Our transformer's dial thermometer hangs on the tank's end wall, outdoors, and needs something to hold it there. The wall is 8 mm steel with hot oil behind it and must not be pierced.

Put the datum on the wall, behind the centre of the thermometer's case. The case's back stands 28 mm off the wall. Three M5 screws, 10 long, come from the front through ears 5 mm thick: one 118 above the centre, and two 118 below it and 60 to either side.

The flat wall ends 86 mm to the left, where the tank's rounded corner begins. Above and below, about 265 mm is free. The thermometer weighs 2.6 kg, and transport can add 1 g sideways. We need 200 a year.

Three threads must stand 28 mm off a wall that I can't drill. A U of bent plate does this in one piece: its two legs are welded to the wall, and its web carries the threads.

I cut it from 5 mm S235, which welds to the tank, then bend it and tap it M5. The thickness suits the screws. They pass 5 mm of ear and fill 5 mm of thread, one diameter, and end flush with the web's back.

The web is 270 high, so the bends begin 7 mm beyond the screws' centres and the threads stay in flat plate. The width of 170 leaves 25 mm outside the lower screws. It also keeps the legs on the flat wall, 1 mm short of the rounded corner, so their straight edges fit without grinding.

The U is open to left and right. Paint reaches the 23 mm space behind the web, and rain can run out. The load, 26 N of weight and as much again sideways, is slight for this section.

The part in OpenSCAD (millimetres):

```openscad
// Thermometer bracket. The origin is the datum on the wall; x points up, y to the left as seen from the front, and z out of the wall.

$fn = 96;

METER_BRACKET = [170, 270, 28];  // width, span, out
METER_BRACKET_T = 5;
METER_SCREWS = [[0, 118], [-60, -118], [60, -118]];
METER_BRACKET_HOLES = [for (s = METER_SCREWS) [s[1], -s[0]]];
METER_BRACKET_HOLE_D = 5;

eps = 0.01;

// An upright outline with round top corners, from z = bottom up to height.
module arch(span, height, radius, bottom = 0) {
    hull() {
        translate([-span / 2, bottom])
            square([span, height - radius - bottom]);
        for (side = [-1, 1])
            translate([side * (span / 2 - radius), height - radius])
                circle(radius);
    }
}

// A U that stands on its legs, with bends of inside radius t and holes [x, y] of diameter d along z.
module bridge(span, height, t, width, holes, d) {
    difference() {
        rotate([90, 0, 0])
            linear_extrude(width, center = true)
                difference() {
                    arch(span, height, 2 * t);
                    arch(span - 2 * t, height - t, t, bottom = -eps);
                }
        for (p = holes)
            translate([p[0], p[1], height - t - eps])
                cylinder(d = d, h = t + 2 * eps);
    }
}

width = METER_BRACKET[0];
span = METER_BRACKET[1];
out = METER_BRACKET[2];

bridge(span, out, METER_BRACKET_T, width, METER_BRACKET_HOLES, METER_BRACKET_HOLE_D);
```
